Two electrical and valve boxes on an outdoor machine each have a flat lid of 300 × 320 mm that must keep rain out and come off for service. The box's mouth offers lips 24 mm wide along its 320 mm sides, but only the 3 mm edges of its end plates along the other two; six M5 screws, 136 mm to each side of the middle and at 0 and 143 mm up and down, draw the lid to 2 mm from the box. With one seal to a lid, 300 are needed a year.

A flat ring of closed-cell EPDM foam seals without soaking up water, and follows a lid that bows a little between its screws. At 3 mm thick it is squeezed by a third in the 2 mm gap. But foam alone can't stop the screws at that gap: an M5 screw tightened as usual would crush it much thinner, and it would lose its spring. So the ring's six holes are 10 mm, not the 5.5 mm that clears a screw, and each takes two M5 washers, 10 mm across and 1 mm thick, as a 2 mm stop. The lid's designer is asked to add these washers to its screws, twelve to a lid.

The outside follows the lid, with 4 mm corners. Along the sides the ring is 24 mm wide, like the lips, so the 10 mm holes have at least 5 mm of foam round them. Along the top and bottom it is 10 mm wide: only 3 mm bears on the plate's edge, and the other 7 mm lies inside it. If the lid sits a little high or low, that spare keeps one run fully on its edge, but the opposite run loses as much of its 3 mm as the lid is off.

Those two short runs are the weak spot, because the seal is narrow there and the screws are 272 mm apart. The ring is laser-cut from sheet and glued to the lid, so it comes off in one piece.

The part in FreeCAD (millimetres):

```python
"""Lid gasket."""

import FreeCAD as App
import Part
from FreeCAD import Vector

STOP_HOLE = 10  # takes two M5 washers, which stop the lid 2 mm from the box
BOX_X = (1085, 1385)
BOX_Z = (828, 1148)
BOX_LIP = 24
BOX_L = BOX_X[1] - BOX_X[0]
LID_SCREWS = [(a * (BOX_L / 2 - 14), b * 143) for a in (-1, 1) for b in (-1, 0, 1)]
GASKET_T = 3
GASKET_RIM = 10


def rounded_plate(length, width, radius):
    plate = Part.makeBox(length, width, GASKET_T, Vector(-length / 2, -width / 2, 0))
    corners = [e for e in plate.Edges if abs(e.Vertexes[0].Z - e.Vertexes[-1].Z) > GASKET_T / 2]
    return plate.makeFillet(radius, corners)


def holes(d, *places):
    return [Part.makeCylinder(d / 2, GASKET_T + 2, Vector(x, y, -1)) for x, y in places]


high = BOX_Z[1] - BOX_Z[0]
gasket = rounded_plate(BOX_L, high, 4)
opening = rounded_plate(BOX_L - 2 * BOX_LIP, high - 2 * GASKET_RIM, 4)
gasket = gasket.cut(opening)
for hole in holes(STOP_HOLE, *LID_SCREWS):
    gasket = gasket.cut(hole)

result = gasket
Part.show(result)
```
